We need the spring that joins a gold land on a controller card to the land facing it, for power and fast signals. It sits loose in a cavity through a 1.4 mm plate, which clamping closes flush between the two lands.

Datum: cavity centre in plan, x along the cavity. The cavity runs from x = −0.36 to 0.36 mm. It is 0.68 mm wide at the −x end and narrows by 20° a side. At that end a slot, 0.08 mm long and 0.82 mm wide, runs 0.92 mm deep from the card's face, which closes it. Use it to keep the spring from falling out.

Unclamped, the spring must stand 0.15 to 0.25 mm proud of the plate. Clamped, it should give at least 0.3 N on each land and recover when released. Indoor server air. Each card takes 256, so 51.2 million a year.

At 51 million a year this is a progressive-die part: one strip thickness, simple bends. I make it a C, 1.6 mm high, from 0.055 mm beryllium copper, gold plated. Because it floats, both arms share the 0.2 mm stroke.

In plan it tapers with the cavity from 0.55 mm, so the arm is widest at the spine, where it bends most. The bends have a 0.18 mm radius, over three thicknesses. Each tip curls away from its land, so a round crown touches and not a cut edge. Wings 0.8 mm wide run in the slot, with 0.04 mm to spare before its end.

The force sets the strip. In 0.05 mm phosphor bronze I estimate 0.27 N, and 0.27 × 0.55 / (0.52 × 0.05² / 6) = 690 MPa at the spine, past that alloy's yield, so the spring would take a set. Age-hardened beryllium copper of the same thickness would give about 0.32 N and stay elastic, but only 0.24 N from a spring that stands 0.15 mm proud.

So the strip is beryllium copper 0.055 mm thick, rolled hard and aged after bending. That gives 0.32 × 1.1³ = 0.43 N, and still 0.32 N at 0.15 mm proud. At 0.25 mm proud the spine reaches about 1,120 MPa, just under the 1,140 MPa minimum yield of that temper.

The model, in CadQuery:

```python
"""Contact. Origin: the middle of its cavity. The wings run in the slot at the wide end."""

import cadquery as cq
from math import cos, radians, sin, tan

FRAME_T = 1.4
CAVITY_L = 0.72
CAVITY_TAPER = 20
SLOT_L = 0.08
STRIP_T, CONTACT_W, CONTACT_H, REACH = 0.055, 0.55, FRAME_T + 0.2, 0.55
WING_W, WING_H, CONTACT_R, LEAN, CROWN, TOE = 0.8, 0.16, 0.18, 75, 22, 0.05
ARM = (REACH - CONTACT_R) / sin(radians(LEAN))
SPINE = CONTACT_H - STRIP_T - 2 * CONTACT_R - 2 * ARM * cos(radians(LEAN))


def wedge(width, height):
    """The plan of a cavity or a contact, wide toward -x."""
    wide = width / 2
    narrow = wide - CAVITY_L * tan(radians(CAVITY_TAPER))
    return (
        cq.Workplane("XY")
        .polyline([
            (-CAVITY_L / 2, -wide),
            (CAVITY_L / 2, -narrow),
            (CAVITY_L / 2, narrow),
            (-CAVITY_L / 2, wide),
        ])
        .close()
        .extrude(height, both=True)
    )


def ahead(point, length, lean):
    """The point a length further on, in a direction that leans from upright toward +x."""
    return (point[0] + length * sin(radians(lean)), point[1] + length * cos(radians(lean)))


def rim(centre, radius, lean):
    """The point of a bend where the strip has reached a lean."""
    return (centre[0] - radius * cos(radians(lean)), centre[1] + radius * sin(radians(lean)))


x = (SLOT_L - CAVITY_L) / 2
outer, inner = CONTACT_R + STRIP_T / 2, CONTACT_R - STRIP_T / 2
tip = LEAN + CROWN

# centres of the bends, and the last one carried on to the end of the toe
knee = (x + CONTACT_R, SPINE / 2)
crown = ahead(knee, ARM, LEAN)
toe = ahead(crown, TOE, tip)

contact = (
    cq.Workplane("XZ")
    .moveTo(x - STRIP_T / 2, 0)
    .lineTo(*rim(knee, outer, 0))
    .threePointArc(rim(knee, outer, LEAN / 2), rim(knee, outer, LEAN))
    .lineTo(*rim(crown, outer, LEAN))
    .threePointArc(rim(crown, outer, LEAN + CROWN / 2), rim(crown, outer, tip))
    .lineTo(*rim(toe, outer, tip))
    .lineTo(*rim(toe, inner, tip))
    .lineTo(*rim(crown, inner, tip))
    .threePointArc(rim(crown, inner, LEAN + CROWN / 2), rim(crown, inner, LEAN))
    .lineTo(*rim(knee, inner, LEAN))
    .threePointArc(rim(knee, inner, LEAN / 2), rim(knee, inner, 0))
    .lineTo(x + STRIP_T / 2, 0)
    .close()
    .extrude(CONTACT_W, both=True)
    .intersect(wedge(CONTACT_W, CONTACT_H))
    .mirror("XY", union=True)
    .union(cq.Workplane("XY").box(STRIP_T, WING_W, WING_H).translate((x, 0, 0)))
)

result = contact
```
